The hub joins a centrifuge rotor's yoke to the sleeve that sits on the drive head, and must keep the two in line at 4,000 rpm while passing on the lift of a 6 kg loaded rotor. Taking the underside of the yoke's crossbar (35 mm wide, 22 mm high) as datum, a 28.03 mm driver pilot reaches 4 mm down; a sleeve collar meets the hub 32 mm down, with a 36.03 mm spigot rising 17 mm from it, and between spigot and driver the head's latches need 35 mm of clear width up to 7 mm below the datum, around a 28 mm head whose top stops at 4.4 mm. All screws stand 24.5 mm from the axis: two M4 come 10 mm down through the crossbar, two M5 come 9 mm down beside it from a flange on its top, and four M4 come 5 mm up through the collar; buckets hang 31 mm from the axis, and 2,000 hubs are made a year.

Alignment decides the shape: one turned body of stainless 303, 58 mm across, with both bores cut on one axis. That leaves 2 mm to the buckets.

The lower bore is 36 mm across and 26 mm deep. It takes the sleeve's spigot as a light press fit and leaves about 9 mm above it for the latches to open. A 2 mm funnel, 29.5 mm wide at its mouth, then leads the head's top toward the 28 mm bore that grips the driver's pilot.

A slot 35.2 mm wide is milled across the top, leaving two horns beside the crossbar. It is 21.95 mm deep, so the horns end 0.05 mm below the crossbar's top and the flange clamps the bar, not the horns.

The M5 holes sit in the horns with 2 mm of wall outside them. The M4 holes from above and below lie in line, but stay apart in the solid wall.

CAD program (OpenSCAD, mm):

```openscad
// Hub. Z = 0 is its underside, on the sleeve's collar, and Z points up; the crossbar's underside lies at Z = 32.
// PIVOT_Z, YOKE_UNDER and HUB_Z are heights above the rotor's foot.

$fn = 96;

EDGE = 0.4;
LEAD_IN = 0.5;
DRILL_POINT = 140;
M4_D = 4;
M4_CORE = 3.3;
M5_D = 5;
M5_CORE = 4.2;
SCREW_R = 24.5;
TOP_TAP = 12;
TOP_DRILL = 15;
FOOT_TAP = 7;
FOOT_DRILL = 10;
HUB_D = 58;
RING_T = 5;
COLLAR_T = 5;
HEAD_D = 28;
BAR_W = 35;
YOKE_T = 22;
PIVOT_Z = 53;
YOKE_UNDER = PIVOT_Z - YOKE_T / 2;
HUB_Z = RING_T + COLLAR_T;
// the crossbar is clamped on the slot's floor, the horns end just under the flange
SLOT_PLAY = 0.2;
HORN_GAP = 0.05;
SLOT_W = BAR_W + SLOT_PLAY;
SLOT_H = YOKE_T - HORN_GAP;
HUB_H = YOKE_UNDER + SLOT_H - HUB_Z;
// guides the head's top, which stops 0.4 mm short of the bore
FUNNEL_D = 29.5;
FUNNEL_H = 2;
LATCH_ROOM_D = 36;
LATCH_ROOM_H = 26;
eps = 0.01;

function point_length(d) = d / 2 / tan(DRILL_POINT / 2);

// The room of a blind hole going down from the origin, with its thread and the drill's point.
module drilled(d, depth, thread, tapped) {
    rotate_extrude()
        polygon([
            [0, eps],
            [0, -depth - point_length(d)],
            [d / 2, -depth],
            [d / 2, -tapped],
            [thread / 2, -tapped],
            [thread / 2, eps]
        ]);
}

// The turned body, with the latch room, the funnel and the bore.
module body() {
    rotate_extrude()
        polygon([
            [LATCH_ROOM_D / 2 + LEAD_IN, 0],
            [HUB_D / 2 - EDGE, 0],
            [HUB_D / 2, EDGE],
            [HUB_D / 2, HUB_H - EDGE],
            [HUB_D / 2 - EDGE, HUB_H],
            [HEAD_D / 2, HUB_H],
            [HEAD_D / 2, LATCH_ROOM_H + FUNNEL_H],
            [FUNNEL_D / 2, LATCH_ROOM_H],
            [LATCH_ROOM_D / 2, LATCH_ROOM_H],
            [LATCH_ROOM_D / 2, LEAD_IN]
        ]);
}

module hub() {
    difference() {
        body();

        // slot for the crossbar
        translate([-HUB_D / 2 - eps, -SLOT_W / 2, HUB_H - SLOT_H])
            cube([HUB_D + 2 * eps, SLOT_W, SLOT_H + eps]);

        // horn holes
        for (a = [90, 270])
            rotate([0, 0, a])
                translate([SCREW_R, 0, HUB_H])
                    drilled(M5_CORE, TOP_DRILL, M5_D, TOP_TAP);

        // yoke holes
        for (a = [0, 180])
            rotate([0, 0, a])
                translate([SCREW_R, 0, HUB_H - SLOT_H])
                    drilled(M4_CORE, TOP_DRILL, M4_D, TOP_TAP);

        // foot holes
        for (a = [0:90:270])
            rotate([0, 0, a])
                translate([SCREW_R, 0, 0])
                    rotate([180, 0, 0])
                        drilled(M4_CORE, FOOT_DRILL, M4_D, FOOT_TAP);
    }
}

hub();
```
